- Left flank of a robot's front hood, closing it over the track.
- Datum: floor, mid-width; x forward, y left, z up. Points in mm, on inner faces.
- The hood's top panel ends along (−340, 366, 628), (−75, 366, 678), (335, 366, 678), (431, 270, 678), (610, 322, 567), (653, 279, 540). Meet this edge.
- The panel's rear wall comes down at x = −340 to z = 593.
- From x = 128 forward, an upright skirt meets the part's lower inner edge at y = 279, and stands 8 to 45 above it. Behind x = 128 stands a deck with its flank at y = 278, so nothing may reach further in than y = 279 there.
- The track's top lies at z = 482 for x = −150 to 130, and at 431 near x = 587; keep 50 clear.
- Spray, soot and radiant heat; slid off forward by hand for service, since a water monitor stands through the hood's top.
- 100 needed each year.

One folded sheet can close flank, front corner and underside, which saves welds on the visible edges. I take 2 mm DC01: it bends to a 2 mm inner radius, and the hood stays light enough to slide off by hand.

The flank at y = 366 is the base, and three flaps bend from it. One rises to the top panel's slanting corner. One turns in by 45° at x = 566 and closes the front. The third is the floor over the track, bent square and reaching in to y = 279. Two seams remain, where the front flap meets its neighbours, and they are welded.

The floor starts at z = 593 at the rear wall and falls to 502 at x = 566. Its underside clears the track by about 62 mm at the front roller position and 67 mm near x = 587. Spray that gets into the hood runs forward to the front inner corner, where the front flap and the skirt would shut in a puddle up to about 45 mm deep. A 10 mm hole in the floor at x = 625, y = 290 drains it, and leaves a puddle only about 2 mm deep. All facets are flat, so laser and brake suffice and no press tool is needed for 100 a year.

The model, in CadQuery:

```python
"""Left hood side."""

import math
import cadquery as cq

SKIN, SKIN_R, COVER_Y = 2, 2, 276
HOOD_Z = 678
HOOD_Y = 366
HOOD_NOSE = 656
HOOD_SLOPE = 0.62
HOOD_SHOULDER_X, HOOD_BROW, HOOD_CHEEK_Z, HOOD_TIP = 335, (431, 270), 567, (-340, 593, 628)
HOOD_WING = (566, 502)
DECK_KNEE = -75
DRAIN_AT, DRAIN_D = (625, 290), 10  # in the floor's lowest corner


def folded(facets, t, r):
    """Sheet through flat facets, each given by the corners of its inner face. A facet is bent from the first earlier one that shares an edge; other shared edges are seams."""
    facets = [[cq.Vector(*p) for p in f] for f in facets]
    normals = [sum((a.cross(b) for a, b in zip(f, f[1:] + f[:1])), cq.Vector()).normalized() for f in facets]
    sheets, bends = [list(f) for f in facets], []

    def trim(k, a, inward, by):
        kept, depth = [], lambda p: (p - a).dot(inward) - by
        for p, q in zip(sheets[k], sheets[k][1:] + sheets[k][:1]):
            kept += [p] * (depth(p) >= 0) + ([p + (q - p) * (depth(p) / (depth(p) - depth(q)))] if depth(p) * depth(q) < 0 else [])
        sheets[k] = kept

    for j, child in enumerate(facets):
        shared = [(i, a, b) for i, f in enumerate(facets[:j]) for a, b in zip(f, f[1:] + f[:1]) if all(any((p - q).Length < 1e-6 for q in child) for p in (a, b))]
        for count, (i, a, b) in enumerate(shared):
            along = (b - a).normalized()
            if not any((p - b).Length + (q - a).Length < 1e-6 for p, q in zip(facets[j], facets[j][1:] + facets[j][:1])):
                facets[j], normals[j] = facets[j][::-1], normals[j] * -1
            angle = math.atan2(normals[i].cross(normals[j]).dot(along), normals[i].dot(normals[j]))
            radius = r if angle > 0 else -r - t
            back = 0.3 if count else radius * math.tan(angle / 2)
            trim(i, a, normals[i].cross(along), back)
            trim(j, a, along.cross(normals[j]), back)
            bends += [(i, j, a, along, angle, radius, back)] * (not count)
    solids = [cq.Solid.extrudeLinear(cq.Face.makeFromWires(cq.Wire.makePolygon(s, close=True)), n * t) for s, n in zip(sheets, normals)]
    for i, j, a, along, angle, radius, back in bends:
        ends = [[(p - a).dot(along) for p in sheets[k] if abs((p - a).cross(along).Length - back) < 1e-6] for k in (i, j)]
        start = a + normals[i].cross(along) * back
        p, q = start + along * max(map(min, ends)), start + along * min(map(max, ends))
        strip = cq.Face.makeFromWires(cq.Wire.makePolygon([p, q, q + normals[i] * t, p + normals[i] * t], close=True))
        pivot = start - normals[i] * radius
        solids.append(cq.Solid.revolve(strip, abs(math.degrees(angle)), pivot, pivot + along * (1 if angle > 0 else -1)))
    return cq.Workplane(obj=solids[0].fuse(*solids[1:]).clean() if bends else solids[0])


def slope_z(x):
    return HOOD_Z - HOOD_SLOPE * (x - HOOD_BROW[0])


def wing_z(x):
    return HOOD_TIP[1] + (HOOD_WING[1] - HOOD_TIP[1]) * (x - HOOD_TIP[0]) / (HOOD_WING[0] - HOOD_TIP[0])


CHEEK_X = HOOD_BROW[0] + (HOOD_Z - HOOD_CHEEK_Z) / HOOD_SLOPE
CHEEK_Y = HOOD_Y - (CHEEK_X - HOOD_WING[0])
WING_Y = COVER_Y + SKIN + 1


def hood_side(s):
    """Flank, cheek, nose corner and the floor of the wing over the track."""
    wing, cheek, tip = (HOOD_WING[0], s * HOOD_Y, HOOD_WING[1]), (HOOD_WING[0], s * HOOD_Y, HOOD_CHEEK_Z), (HOOD_TIP[0], s * HOOD_Y, HOOD_TIP[1])
    shoulder, corner, inner = (HOOD_SHOULDER_X, s * HOOD_Y, HOOD_Z), (CHEEK_X, s * CHEEK_Y, HOOD_CHEEK_Z), HOOD_NOSE + COVER_Y - WING_Y
    toe = (inner, s * WING_Y, wing_z(inner))
    sheet = folded([[tip, wing, cheek, shoulder, (DECK_KNEE, s * HOOD_Y, HOOD_Z), (HOOD_TIP[0], s * HOOD_Y, HOOD_TIP[2])][::-s],
                    [shoulder, cheek, corner, (HOOD_BROW[0], s * HOOD_BROW[1], HOOD_Z)],
                    [wing, toe, (inner, s * WING_Y, slope_z(inner)), corner, cheek],
                    [tip, wing, toe, (HOOD_TIP[0], s * WING_Y, HOOD_TIP[1])]], SKIN, SKIN_R)
    x, y = DRAIN_AT
    floor = cq.Plane(origin=(x, s * y, wing_z(x)), xDir=(0, 1, 0), normal=(HOOD_TIP[1] - HOOD_WING[1], 0, HOOD_WING[0] - HOOD_TIP[0]))  # square to the floor
    drain = cq.Workplane(floor).circle(DRAIN_D / 2).extrude(2 * SKIN, both=True)
    return sheet.cut(drain)


result = hood_side(1)
```
